A vacuum oven rolls on four levelling casters under a thin sheet floor. Each caster needs a firm seat above that floor, which passes its load into the base frame.

- Caster, below the floor: plate 90 × 90 × 5 mm, four 9 mm holes on a 70 mm square about its swivel axis. The wheel trails that axis by 47 mm, in any direction.
- Floor sheet between caster and seat: 1.5 mm, with 10 mm holes on the same square.
- Frame tube on top of the seat: 40 mm wide. At the front its middle runs 22 mm outside the swivel axis and covers two of the holes; at the rear it is central.
- Casters are changed from below, with no access from above.
- Cabinet sheet stands 59 mm from the axis on two sides.
- Load: the full oven weighs 562 kg. On an uneven floor two casters may carry it, 2.8 kN each.
- Indoors, 5 to 40 °C.
- 600 a year.

The caster hangs under a floor of 1.5 mm, which can neither hold a thread nor carry 2.8 kN. So the seat is a thick plate, 100 × 100 × 10, of S235, which welds readily to floor and tube.

The worst case is a front wheel trailing inward. It then stands 49 mm from the tube's edge: 2.8 kN × 49 mm / (100 × 10² / 6) = 82 MPa. A 5 mm plate would see four times as much and yield.

Since nobody can hold a nut above, the four holes are tapped M8. A 16 mm bolt passes a 0.8 washer, the caster plate and the floor, and has 8.7 mm left for the thread. It ends 1.3 mm below the plate's top, so it does not meet the tube that covers two of the holes.

The outline is laser cut with 5 mm corners and the holes are tapped afterwards. The plate is powder coated after welding, with its threads masked.

CAD program (OpenSCAD, mm):

```openscad
// Caster seat.

$fn = 96;

CASTER_HOLES = 70;
CASTER_SEAT = 100;
CASTER_SEAT_T = 10;
SIDES = [-1, 1];
eps = 0.01;

module plate(w, h, t, radius = 2) {
    linear_extrude(t)
        offset(r = radius)
            square([w - 2 * radius, h - 2 * radius], center = true);
}

module holes(d, pitch, depth) {
    for (a = SIDES, b = SIDES)
        translate([a * pitch / 2, b * pitch / 2, -eps])
            cylinder(d = d, h = depth + 2 * eps);
}

difference() {
    plate(CASTER_SEAT, CASTER_SEAT, CASTER_SEAT_T, 5);
    holes(8, CASTER_HOLES, CASTER_SEAT_T);  // M8
}
```
